The arm's cable harness drops out of the base into the cabinet, and J1 twists it by ±160° above. I need a piece that holds it low down, so that neither its weight nor the twist reaches the drive's plugs. Allow for a pull of 20 N in any direction.

Datum: the J1 axis at the underside of the arm plate; x runs to the rear. The plate has a Ø150 opening round the axis, which runs on to x 116 as a bay 88 mm wide for the J1 motor, and two M5 threads from below, at x 32, y 80 and y 98. The harness is held by an 18 mm nylon P-clip, 12 mm wide, with band 1.4 mm thick. Its M5 screw sits 17 mm from the loop's centre. The loop must be centred on the J1 axis, 155 mm below the plate. The J1 motor fills x 49 to 110, y ±30, down to 28 mm below the plate.

Dry cabinet, 40 a year.

The clip must hang on the axis, but the plate is open there out to a radius of 75 mm. So the part reaches in from the side: a flange screwed up at y 80 and 98, and a leg hanging 168 mm down beside the harness.

One laser-cut blank of 4 mm S235 with a single bend does both. At 4 mm the leg takes the clip's M5 thread directly, about five turns, so no nut has to be held inside the cabinet. The leg's face stands 10.4 mm from the axis, which is half the loop plus the band, so the harness hangs straight.

At the bend the piece is 96 mm wide. A pull of 20 N at 155 mm gives 3,100 N mm over 96 × 4²/6 = 256 mm³, or 12 MPa. The screws hold only one end of that width, but even three times as much would be harmless. Lower down less is needed, and the leg tapers to 21 mm at its foot. The flange ends at x 44, 5 mm short of the motor. Zinc plating is enough in a dry cabinet.

The model, in CadQuery:

```python
"""Harness hanger. Under the arm plate; its clip takes the harness's weight and J1's twist off the drive's plugs.

The origin is on the floor under J1, and the arm plate's underside is at z = 680.
"""

import cadquery as cq


class Clip:
    """Nylon P-clip on z = 0. The cables run along y, and its screw stands on +x."""

    def __init__(self, d, width, thick, screw, reach, end):
        self.d = d
        self.width = width
        self.thick = thick
        self.screw = screw
        self.reach = reach
        self.end = end


def front(x):
    """Looks toward -x; spots are (z, y)."""
    return cq.Workplane(cq.Plane((x, 0, 0), (0, 0, 1), (-1, 0, 0)))


CLEAR = {2: 2.4, 3: 3.4, 4: 4.5, 5: 5.5, 6: 6.6, 8: 9, 10: 11}  # ISO 273 medium
CLIPS = {clip.d: clip for clip in (Clip(12, 10, 1.2, 4, 14, 19), Clip(15, 12, 1.4, 5, 15.5, 21.5), Clip(18, 12, 1.4, 5, 17, 23))}
PLATE_Z = 700
ARM_PLATE_T = 20
FRAME_TOP = PLATE_Z - ARM_PLATE_T
# holds the harness under J1: end, both sides, foot
HANGER = (44, 9, 105, 512)
HANGER_T = 4
HANGER_CLIP = CLIPS[18]
HANGER_CLIP_Z = 525
HANGER_SCREWS = [(32, 80), (32, 98)]
HANGER_TAPER = (30, 650)  # its leg narrows to this y at the foot, from this height
HANGER_X = HANGER_CLIP.d / 2 + HANGER_CLIP.thick

end, y0, y1, foot = HANGER
inside = (HANGER_X + HANGER_T, (y0 + y1) / 2, FRAME_TOP - HANGER_T)
strip = (
    cq.Workplane("XZ", origin=(0, y1, 0))
    .polyline([
        (end, FRAME_TOP),
        (HANGER_X, FRAME_TOP),
        (HANGER_X, foot),
        (HANGER_X + HANGER_T, foot),
        (HANGER_X + HANGER_T, FRAME_TOP - HANGER_T),
        (end, FRAME_TOP - HANGER_T),
    ])
    .close()
    .extrude(y1 - y0)
    .edges(cq.selectors.NearestToPointSelector(inside))
    .fillet(HANGER_T)
    .edges("|Y and <X and >Z")
    .fillet(2 * HANGER_T)
)

taper = (
    front(HANGER_X)
    .polyline([(foot, HANGER_TAPER[0]), (HANGER_TAPER[1], y1), (foot, y1)])
    .close()
    .extrude(-HANGER_T)
)
screws = (
    cq.Workplane("XY", origin=(0, 0, FRAME_TOP))
    .pushPoints(HANGER_SCREWS)
    .circle(CLEAR[5] / 2)
    .extrude(-HANGER_T)
)
thread = (
    front(HANGER_X)
    .center(HANGER_CLIP_Z, HANGER_CLIP.reach)
    .circle(HANGER_CLIP.screw / 2)
    .extrude(-HANGER_T)
)

result = strip.cut(taper).cut(screws).cut(thread)
```
